A drone's flight computer needs a case that sheds its heat and floats clear of the frame's vibration. Positions are across, up and forward from the middle of its back. Behind it lies a 2 mm foam mat on a flat beam. Four 5 mm shoulder screws at (±56.5, ±30.5) hold it through 1 mm foam washers that bear 22 mm forward. The board, 100 × 62 × 1.6 mm, has its back at 12 mm and M3 screws from behind at (±45, ±26). Its plugs come out forward in a field 80 × 13 mm about (0, −22.5) and in two of 12 × 14 mm about (±43, 11). A 6 W radio, 56 × 40 mm, sits 28 mm forward about (0, 10) on M3 screws at (±32, −4). A nose cover keeps off direct rain; 20,000 are made a year.

A die casting in A380 makes walls, posts and fins in one piece and conducts the heat outward. It is a tray, 124 × 72 × 22 mm with 2 mm walls, open at the back so that the board goes in from there. The foam mat then closes its rim.

The board hangs on four tapped posts from the front wall. The shoulder screws pass through 6 mm holes. That leaves 0.5 mm all round, so the case touches only foam as long as it moves less than that.

Eleven fins, 2.2 mm thick at a pitch of 5 mm, stand 6 mm high on the front. They end level with the radio's two bosses, so air can pass between the radio and the case. The three plug windows are cast in with 3° draft; only the screw holes are drilled and tapped.

The part in CadQuery (millimetres):

```python
"""Computer case."""

import math
import cadquery as cq


def slope(degrees):
    return math.tan(math.radians(degrees))


def four(x, y):
    return [(x, y), (-x, y), (-x, -y), (x, -y)]


DIE_DRAFT = 1.5
PITCH = {3: 0.5, 4: 0.7, 5: 0.8, 6: 1, 8: 1.25, 12: 1, 16: 1}  # ISO metric: coarse to M8, fine from M12. Machine screws without a lock nut are set with threadlocker
COMPUTER_SIZE = (124, 72, 22)
COMPUTER_SCREWS = four(56.5, 30.5)
COMPUTER_BOARD, COMPUTER_BOARD_Z, COMPUTER_BOARD_SCREWS = (100, 62, 1.6), 12, four(45, 26)
COMPUTER_WINDOWS = [(-40, 40, -29, -16), (37, 49, 4, 18), (-49, -37, 4, 18)]  # under the nose; the plugs in them are greased
RADIO_AT = (0, 10, 28)
RADIO_SCREWS = [(32, -14), (-32, -14)]


def pad(w, h, r, z0, z1, draft, at=(0, 0)):
    """Extrudes a rounded rectangle from z0 to z1; it narrows toward z1 by the draft."""
    profile = cq.Sketch().rect(w, h).vertices().fillet(r)
    return cq.Workplane("XY", origin=(*at, z0)).placeSketch(profile).extrude(z1 - z0, taper=draft)


def boss(d, z0, z1, at, draft):
    """Round bosses of diameter d at z0 that narrow toward z1 by the draft."""
    high = abs(z1 - z0)
    cone = cq.Solid.makeCone(
        d / 2, d / 2 - high * slope(draft), high, cq.Vector(0, 0, z0), cq.Vector(0, 0, z1 - z0)
    )
    return cq.Workplane("XY").pushPoints(at).eachpoint(lambda loc: cone.moved(loc))


def tapped(at, z, way, m, thread, depth):
    """Drilled holes with their points; threads are plain, at the major diameter."""
    d = round(m - PITCH[m] + 0.001, 1)
    profile = [(0, 0), (m / 2, 0), (m / 2, thread), (d / 2, thread), (d / 2, depth), (0, depth + 0.3 * d)]
    tool = (
        cq.Workplane("XZ")
        .polyline([(r, z + way * deep) for r, deep in profile])
        .close()
        .revolve(360, (0, 0), (0, 1))
        .val()
    )
    return cq.Workplane("XY").pushPoints(at).eachpoint(lambda loc: tool.moved(loc))


def computer_case_casting():
    long, wide, high = COMPUTER_SIZE
    fins = (
        cq.Workplane("XY", origin=(0, 9, high))
        .rarray(5, 1, 11, 1)
        .rect(2.2, 46)
        .extrude(RADIO_AT[2] - high, taper=2)
    )
    case = (
        pad(long, wide, 6, 0, high, DIE_DRAFT)
        .cut(pad(long - 4, wide - 4, 4, 0, high - 2, DIE_DRAFT))
        .union(boss(9.4, high - 2, 0, COMPUTER_SCREWS, DIE_DRAFT))
        .union(boss(6.6, high - 2, COMPUTER_BOARD_Z + COMPUTER_BOARD[2], COMPUTER_BOARD_SCREWS, 3))
        .union(fins)
        .union(boss(7.6, high, RADIO_AT[2], RADIO_HOLES, 3))
    )
    for x0, x1, y0, y1 in COMPUTER_WINDOWS:
        case = case.cut(pad(x1 - x0, y1 - y0, 2, high - 2, high, 3, ((x0 + x1) / 2, (y0 + y1) / 2)))
    return case


RADIO_HOLES = [(RADIO_AT[0] + x, RADIO_AT[1] + y) for x, y in RADIO_SCREWS]


def make_computer_case():
    screws = cq.Workplane("XY").pushPoints(COMPUTER_SCREWS).circle(6 / 2).extrude(23)
    return (
        computer_case_casting()
        .cut(screws)
        .cut(tapped(RADIO_HOLES, RADIO_AT[2], -1, 3, 4.8, 5.8))
        .cut(tapped(COMPUTER_BOARD_SCREWS, COMPUTER_BOARD_Z + COMPUTER_BOARD[2], 1, 3, 5.2, 6.2))
    )


result = make_computer_case()
```
